A cutting rotor on a forage header is carried and driven by this upright part. Heights are from the lower face of its lower bearing, a 6209 (45 x 85 x 19 mm). A 6210 (50 x 90 x 20 mm) sits at 63 to 83 mm, a sleeve (50.6 x 57 x 44 mm) between the two inner rings, and a seal for a 60 mm shaft at 90 to 100 mm, level with the housing's top. The rotor rests at 119.5 mm, on three 0.5 mm shims: bore 48 mm, five M12 bolts on a 125 mm circle, and a 10 mm dowel on a 110 mm circle, midway between two bolts and 144 degrees from a gear keyway. The gear below has a 38 mm bore, a 39 mm hub and two opposite keyways, 10 mm wide. A jam gives 577 N m. Both bearings are greased from above, through an M8 x 1 nipple. There is room to 85 mm below datum. Yearly need: 300.

Torque enters at the gear and leaves at the rotor, so the shaft grows upward: M24 x 2, 38, 45, 50 and 60 mm, then a 148 mm flange. A nut at the bottom clamps gear, bearings and sleeve against the shoulder above the 6210. The 45 mm seat runs on to 20 mm, 1 mm past the 6209's upper face. With the step to the 49 mm waist at 19 mm, level with that face, a 6210 that is 0.12 mm narrow, as it may be, would let the 6209 stop on the step and leave the sleeve and the 6210 loose.

C45 is turned from bar. That wastes metal round the shaft, below the flange, but 300 a year do not pay for a forging die.

The gear has two 10 x 8 x 36 mm keys. At 577 N m they carry 30 kN at the shaft's surface, over 2 x 26 x 3 mm: 195 MPa. One key alone would see 390 MPa.

The flange is 16 mm thick, which leaves 2 mm above the housing and more than one diameter of thread for the M12 bolts. Its dowel hole lets the rotor go on one way only.

A 7 mm greaseway runs down from the top to a 4 mm side outlet, between the 6210 and the seal. Grease enters there and passes down through both bearings.

The model, in FreeCAD:

```python
"""Spindle. Z_ heights are from the header's floor, 105 mm below the lower bearing's lower face.
The finished part stands on z = 0, 78 mm below that face."""

import FreeCAD as App
import Part
from FreeCAD import Vector
from math import cos, radians, sin


def polar(r, angle):
    return r * cos(radians(angle)), r * sin(radians(angle))


def ring(r, count, start=0):
    return [polar(r, start + 360 * k / count) for k in range(count)]


PLATE_T = 12  # the header's base plate, over which the rotor turns
Z_BASE = 85
Z_DECK = Z_BASE + PLATE_T
Z_LOW_GEAR = 56
BEARING = {6007: (35, 62, 14), 6203: (17, 40, 12), 6207: (35, 72, 17), 6209: (45, 85, 19), 6210: (50, 90, 20)}
KEY_W = 10
KEY_H = 8
KEY_SEAT = 5
GEAR_KEY = 36
AXLE_NUT = 24
KEYED_D = 38
PLAY = 0.04
GRIP = 0.01
NIPPLE_D = 8
STAR_T = 6
DRUM_H = 120
KNIFE_T = 8
Z_KNIFE = Z_DECK + 2
Z_DRUM = Z_KNIFE + KNIFE_T + STAR_T
Z_STAR = Z_DRUM + DRUM_H
ROTOR_BOLTS, BOSS_D, FLANGE_D = ring(62.5, 5, 36), 48, 148
DISC_T = 10
SEAT_DEPTH = 1.5
SHIMS = 3
SHIM_T = 0.5
Z_FLANGE = Z_STAR - DISC_T + SEAT_DEPTH - SHIMS * SHIM_T
DOWEL_R = 55
DOWEL_D = 10
KEY_LEAD = 216
DOWEL = polar(DOWEL_R, -KEY_LEAD)
Z_SPINDLE = 27
Z_LOW_BEARING = 105
Z_SPINDLE_BEARING = 168
SPINDLE_FLANGE = 16
WAIST_D = 49
NUT_RECESS = 10
Z_GEAR_HUB = Z_LOW_GEAR + NUT_RECESS
Z_SPINDLE_KEY = (Z_GEAR_HUB + Z_LOW_BEARING) / 2 + 1
NIPPLE_DEPTH, GREASE_D, GREASE_DEPTH, OUTLET_D, LAND_D, LAND_L = 9, 7, 46, 4, 57, 6  # grease comes out under the seal and passes down through both bearings
EDGE = 0.8  # chamfer of the outer corners

shoulder = Z_SPINDLE_BEARING + BEARING[6210][2]
levels = [
    (AXLE_NUT, Z_GEAR_HUB + 1),
    (KEYED_D - PLAY / 2, Z_LOW_BEARING + 1),
    (45 + GRIP, Z_LOW_BEARING + BEARING[6209][2] + 1),  # runs on past the 6209, so that the nut clamps the sleeve and the 6210 too
    (WAIST_D, Z_SPINDLE_BEARING - 2),
    (50 + GRIP, shoulder),
    (LAND_D, shoulder + LAND_L),
    (60, Z_FLANGE - SPINDLE_FLANGE),
]

# half section: the shaft widens step by step up to the flange
section = [(0, Z_SPINDLE)]
d_below, z_below = 0, Z_SPINDLE
for d, z in levels:
    edge = min(EDGE, (d - d_below) / 2)
    if edge == EDGE:  # on a lower step the chamfer takes up the whole step
        section.append((d / 2 - edge, z_below))
    section += [(d / 2, z_below + edge), (d / 2, z)]
    d_below, z_below = d, z

flange_r, boss_r = FLANGE_D / 2, (BOSS_D - 0.3) / 2
section += [
    (flange_r - EDGE, Z_FLANGE - SPINDLE_FLANGE),
    (flange_r, Z_FLANGE - SPINDLE_FLANGE + EDGE),
    (flange_r, Z_FLANGE - EDGE),
    (flange_r - EDGE, Z_FLANGE),
    (boss_r, Z_FLANGE),
    (boss_r, Z_STAR - EDGE),
    (boss_r - EDGE, Z_STAR),
    (0, Z_STAR),
    (0, Z_SPINDLE),
]
profile = Part.makePolygon([Vector(x, 0, z) for x, z in section])
spindle = Part.Face(profile).revolve(Vector(0, 0, 0), Vector(0, 0, 1), 360)

# keyseats on opposite sides
x = KEYED_D / 2 - KEY_SEAT
r = KEY_W / 2
z_bottom = Z_SPINDLE_KEY - GEAR_KEY / 2 + r
z_top = Z_SPINDLE_KEY + GEAR_KEY / 2 - r
slot = Part.Wire([
    Part.LineSegment(Vector(x, r, z_bottom), Vector(x, r, z_top)).toShape(),
    Part.Arc(Vector(x, r, z_top), Vector(x, 0, z_top + r), Vector(x, -r, z_top)).toShape(),
    Part.LineSegment(Vector(x, -r, z_top), Vector(x, -r, z_bottom)).toShape(),
    Part.Arc(Vector(x, -r, z_bottom), Vector(x, 0, z_bottom - r), Vector(x, r, z_bottom)).toShape(),
])
keyseat = Part.Face(slot).extrude(Vector(KEY_H, 0, 0))
spindle = spindle.cut(keyseat).cut(keyseat.rotated(Vector(0, 0, 0), Vector(0, 0, 1), 180))

# rotor bolts and dowel
for x, y in ROTOR_BOLTS:
    spindle = spindle.cut(Part.makeCylinder(6, SPINDLE_FLANGE, Vector(x, y, Z_FLANGE - SPINDLE_FLANGE)))
dowel_hole = Part.makeCylinder(DOWEL_D / 2, SPINDLE_FLANGE, Vector(*DOWEL, Z_FLANGE - SPINDLE_FLANGE))
spindle = spindle.cut(dowel_hole)

# greaseway, with an M8 x 1 mouth
mouth = Part.makeCylinder(NIPPLE_D / 2, NIPPLE_DEPTH, Vector(0, 0, Z_STAR - NIPPLE_DEPTH))
greaseway = Part.makeCylinder(GREASE_D / 2, GREASE_DEPTH, Vector(0, 0, Z_STAR - GREASE_DEPTH))
outlet = Part.makeCylinder(
    OUTLET_D / 2, LAND_D / 2 + 1, Vector(0, 0, Z_STAR - GREASE_DEPTH + OUTLET_D), Vector(1, 0, 0)
)
spindle = spindle.cut(mouth).cut(greaseway).cut(outlet)

result = spindle.translated(Vector(0, 0, -Z_SPINDLE))
Part.show(result)
```
